The frame is the middle length of a 60 mm square servo motor; it holds the wound stator against 1.91 N m and leads its heat away. Measured rearward from the motor's mounting face, brackets meet it at 11 and 60 mm with 2 mm spigots of 52.79 mm (front) and 53.99 mm (rear), and the stator is 54.08 mm across from 19.5 to 53, with a 52.6 mm nose forward to 13.5. A 2.5 mm pin at 34, on top, clocks the stator. Four M3 tie screws pass at 30 mm radius, at 30° and every quarter turn on, and M5 mounting screws on a 70 mm circle need a straight way past the corners. The flat top, 30 mm above the axis, seats the power lead's outlet block, centred at 54.5, and takes a 4.36 mm wire sleeve at 55.8 (1 right of centre, looking rearward), an M2 screw at 46.8 (8.2 left) and an M2.5 earth screw at 56.6 (4.85 left). Yearly need: 60,000.

The section is the same from end to end, so I extrude it in 6063, which conducts heat well and needs no draft, then saw and bore it. The corners are relieved to 19 mm from the axis for the M5 heads. A sharp inner corner there would lie 26.9 mm from the axis and break into the 27 mm bore radius; a 5 mm root radius leaves 1.9 mm of wall.

The bore is 54.00 mm, so the stator sits with 0.08 mm of interference. Heated by 140 K, the frame opens by 0.17 mm and the stator slides in. It stops on a shoulder at 19.5, where the bore steps down to 52.8; an undercut of 54.4 × 0.9 mm keeps the corner clear.

The pin's hole is 2.48 mm, for a press fit. The profile carries eight 3.4 mm ports where four would do, so it can lie any way round. They leave 1.3 mm to the bore.

The part in FreeCAD (millimetres):

```python
"""Frame."""

import math
import FreeCAD as App
import Part
from FreeCAD import Vector

FLANGE = 60
AXIS_HEIGHT = FLANGE / 2
RELIEF = 19  # from the axis to the walls of the corner reliefs
RELIEF_R = 5
EAR_R = 2.5
FRAME_Z = 11
BRACKET_Z = 60
PORT_R = 30  # circle of the eight ports; tie screws use four of them
TIE_ANGLE = 30
COVER_SCREW_ANGLE = 60
LEAD_IN = 0.3
THREADS = {2: (0.4, 1.6, 2.4), 2.5: (0.45, 2.05, 2.9), 3: (0.5, 2.5, 3.4)}
STATOR_D = 54  # the frame's bore
FRAME_STEP_D = 52.8  # the bore ahead of the shoulder that the stator stops on
FRAME_RELIEF = (54.4, 0.9)  # diameter and width of the undercut at that shoulder
KEY_HOLE = 2.48
KEY_Z = 34  # the stator pin's hole, in the flat top
STACK_Z = 19.5
POWER_BLOCK_Z = 54.5
POWER_SCREWS = ((-8.2, -7.7), (8.2, 7.7))
WIRE_HOLE = 4.4
WIRE_HOLE_AT = (1, 1.3)  # from the middle of the block
EARTH_AT = (-4.85, 2.1)  # from the middle of the block


def polar(radius, angle):
    return radius * math.cos(math.radians(angle)), radius * math.sin(math.radians(angle))


TIE_SCREWS = [polar(PORT_R, TIE_ANGLE + 90 * k) for k in range(4)]
COVER_SCREWS = [polar(PORT_R, COVER_SCREW_ANGLE + 90 * k) for k in range(4)]


def top_face(station, height=AXIS_HEIGHT):
    """The seat of an outlet block: X across, Y rearward, Z up."""
    rotation = App.Rotation(Vector(-1, 0, 0), Vector(0, 0, 1), Vector(0, 1, 0), "ZXY")
    return App.Placement(Vector(0, height, station), rotation)


POWER_SEAT = top_face(POWER_BLOCK_Z)


def section(*points):
    """Half the section of a round feature, from corners (diameter, z)."""
    corners = [Vector(d / 2, 0, z) for d, z in points]
    return Part.Face(Part.makePolygon(corners + corners[:1]))


def body(z, height):
    """The square with four relieved corners, which leave room for the mounting bolts."""
    wide = Part.makeBox(FLANGE, 2 * RELIEF, height, Vector(-FLANGE / 2, -RELIEF, z))
    tall = Part.makeBox(2 * RELIEF, FLANGE, height, Vector(-RELIEF, -FLANGE / 2, z))
    shape = wide.fuse(tall).removeSplitter()

    def upright_edges(reach):
        """The upright edges whose larger coordinate, X or Y, is reach."""
        return [
            e for e in shape.Edges
            if abs(e.CenterOfMass.z - z - height / 2) < 0.001
            and abs(max(abs(e.CenterOfMass.x), abs(e.CenterOfMass.y)) - reach) < 0.001
        ]

    shape = shape.makeFillet(RELIEF_R, upright_edges(RELIEF))
    shape = shape.makeFillet(EAR_R, upright_edges(FLANGE / 2))
    return shape


FRAME_BORE = [
    (STATOR_D + 2 * LEAD_IN, BRACKET_Z),
    (STATOR_D, BRACKET_Z - LEAD_IN),
    (STATOR_D, STACK_Z),
    (FRAME_STEP_D, STACK_Z),
    (FRAME_STEP_D, FRAME_Z + LEAD_IN),
    (FRAME_STEP_D + 2 * LEAD_IN, FRAME_Z),
]

frame = body(FRAME_Z, BRACKET_Z - FRAME_Z)
bore = section((0, BRACKET_Z), *FRAME_BORE, (0, FRAME_Z))
frame = frame.cut(bore.revolve(Vector(0, 0, 0), Vector(0, 0, 1), 360))
frame = frame.cut(Part.makeCylinder(FRAME_RELIEF[0] / 2, FRAME_RELIEF[1], Vector(0, 0, STACK_Z)))

for x, y in TIE_SCREWS + COVER_SCREWS:  # eight ports, so that the profile lies any way round
    frame = frame.cut(Part.makeCylinder(THREADS[3][2] / 2, BRACKET_Z - FRAME_Z, Vector(x, y, FRAME_Z)))

for (x, y), diameter in (
    (WIRE_HOLE_AT, WIRE_HOLE),
    (POWER_SCREWS[0], 2),  # its screw's thread lock seals this hole
    (EARTH_AT, 2.5),
    ((0, KEY_Z - POWER_BLOCK_Z), KEY_HOLE),
):
    start = POWER_SEAT.multVec(Vector(x, y, 0))
    frame = frame.cut(Part.makeCylinder(diameter / 2, AXIS_HEIGHT / 2, start, Vector(0, -1, 0)))

result = frame
Part.show(result)
```
